- Holds one standard servo in a robot's leg joint and carries the pivot opposite its output. The same piece must serve left and right joints. 1,200 a year.
- Datum: middle of the servo's length, in the plane under its ears. u along the servo, v toward its floor.
- Servo: case 40.4 x 20 mm, 26.7 mm deep below the ears; ear holes on 49.5 x 10 mm, of which two diagonal ones are used. The output is at u +10.1 or -10.1, depending on the hand.
- Pivot: an M3 screw on the output's axis, in a face at v 32.2.
- Mounting face: 16.5 mm from the axis. Feet and body use M3 at (0, 5) and (±8.25, 13.25); the shin uses two neighbours of (-16.5, 5), (0, 5), (16.5, 5). Screw tips reach up to 5 mm past the mounting face.
- Loads: 0.8 N m at stall, 20 N across the pivot.

Three faces are needed: one to bolt down, one for the ears, one for the pivot. A single blank of 1 mm stainless gives all three with simple bends, and needs no tool.

The ears' face is split into two tabs with a 41.4 mm window between them, so the 40.4 mm case slides in with 0.5 mm at each end. The flange opposite stands with its outer face at 32.2 mm and has two pivot holes, 10.1 mm either side of the middle. That is what lets one piece serve both hands; each joint leaves one hole empty.

With the axis 16.5 mm up, the case clears the plate by 5.5 mm, enough for the 4 mm of screw and nut beneath it. The plate carries all five mounting holes, at 3.2 mm for M3. Tabs and flange are 27 mm high with their top corners rounded by 1 mm. A tongue 36 mm wide runs out 6 mm between the tabs.

CAD program (CadQuery, mm):

```python
"""Servo holder. Plate on z = 0; the servo's ears lie on the tabs at y = 0, and the pivot is in the flange opposite."""

import cadquery as cq

T = 1  # stainless sheet
M3_CLEAR = 3.2
PATTERN = 16.5  # circle of the four-hole pattern that all brackets and horns share
HALF = PATTERN / 2
CASE_L = 40.4
AXIS_END = 10.1  # output from the lead end
OFFSET = CASE_L / 2 - AXIS_END  # output from the case's middle
EAR_PITCH = 49.5
EAR_ROWS = 10
HORN_TOP = 19  # ear face to the top of the servo's horn, where one arm of the joint's moving fork is screwed on
BEARING_W = 2.38  # flanged ball bearing on the pivot screw; its outer ring sits in the fork's other arm
BEARING_FLANGE_T = 0.58
INNER_RING_OUT = 0.4
BEARING_FLOAT = (BEARING_W - BEARING_FLANGE_T - T) / 2  # of the arm on the outer ring, each way
ARM_GAP = INNER_RING_OUT + BEARING_FLOAT  # arm to holder: the fork gives way so far while the servo slides in
FORK_W = 54  # outside, over both arms, which are of the same sheet
HOLDER_L, HOLDER_H, HOLDER_WIDE = 56, 27, 24.5
SERVO_LIFT = 16.5  # servo's axis above the plate's outer face
WINDOW = CASE_L + 1  # between the tabs; also the flange's length
TONGUE_L, TONGUE_OUT, RELIEF = 36, 6, 2.5
PIVOT = FORK_W - HORN_TOP - 2 * T - ARM_GAP  # ear face to the flange's outer face; the pivot screw's tip stays 2.7 off the servo's floor
ROW_1 = 5  # ear face to the first row of holes
ROW_2 = ROW_1 + HALF
HOLDER_HOLES = [(-PATTERN, ROW_1), (0, ROW_1), (PATTERN, ROW_1), (-HALF, ROW_2), (HALF, ROW_2)]
EDGE_R = 1


def bent_block(y0, y1, z0, r):
    """A block as long as the holder, from z0 up to its full height, with both lower long edges rounded."""
    return (
        cq.Workplane("XY", origin=(0, y0, z0))
        .box(HOLDER_L, y1 - y0, HOLDER_H - z0, centered=(True, False, False))
        .edges("|X and <Z")
        .fillet(r)
    )


holder = bent_block(0, PIVOT, 0, 2 * T).cut(bent_block(T, PIVOT - T, T, T))

# window between the tabs, and the steps beside the flange
window = cq.Workplane("XY").box(WINDOW, RELIEF, HOLDER_H, centered=(True, False, False))
step_x = (WINDOW + HOLDER_L) / 4
steps = (
    cq.Workplane("XY")
    .pushPoints([(-step_x, HOLDER_WIDE), (step_x, HOLDER_WIDE)])
    .box((HOLDER_L - WINDOW) / 2, PIVOT - HOLDER_WIDE, HOLDER_H, centered=(True, False, False))
)
holder = holder.cut(window).cut(steps)
holder = holder.edges("|Y").edges(">Z").fillet(EDGE_R)

tongue = (
    cq.Workplane("XY", origin=(0, -TONGUE_OUT, 0))
    .box(TONGUE_L, TONGUE_OUT + RELIEF, T, centered=(True, False, False))
    .edges("|Z and <Y")
    .fillet(EDGE_R)
)
holder = holder.union(tongue)

plate_holes = cq.Workplane("XY").pushPoints(HOLDER_HOLES).circle(M3_CLEAR / 2).extrude(T)
ear_holes = (
    cq.Workplane("XZ", origin=(0, 0, SERVO_LIFT))
    .rarray(EAR_PITCH, EAR_ROWS, 2, 2)
    .circle(M3_CLEAR / 2)
    .extrude(-T)
)
# a pivot hole for a left and for a right joint
pivot_holes = (
    cq.Workplane("XZ", origin=(0, PIVOT, SERVO_LIFT))
    .pushPoints([(-OFFSET, 0), (OFFSET, 0)])
    .circle(M3_CLEAR / 2)
    .extrude(T)
)

result = holder.cut(plate_holes).cut(ear_holes).cut(pivot_holes)
```
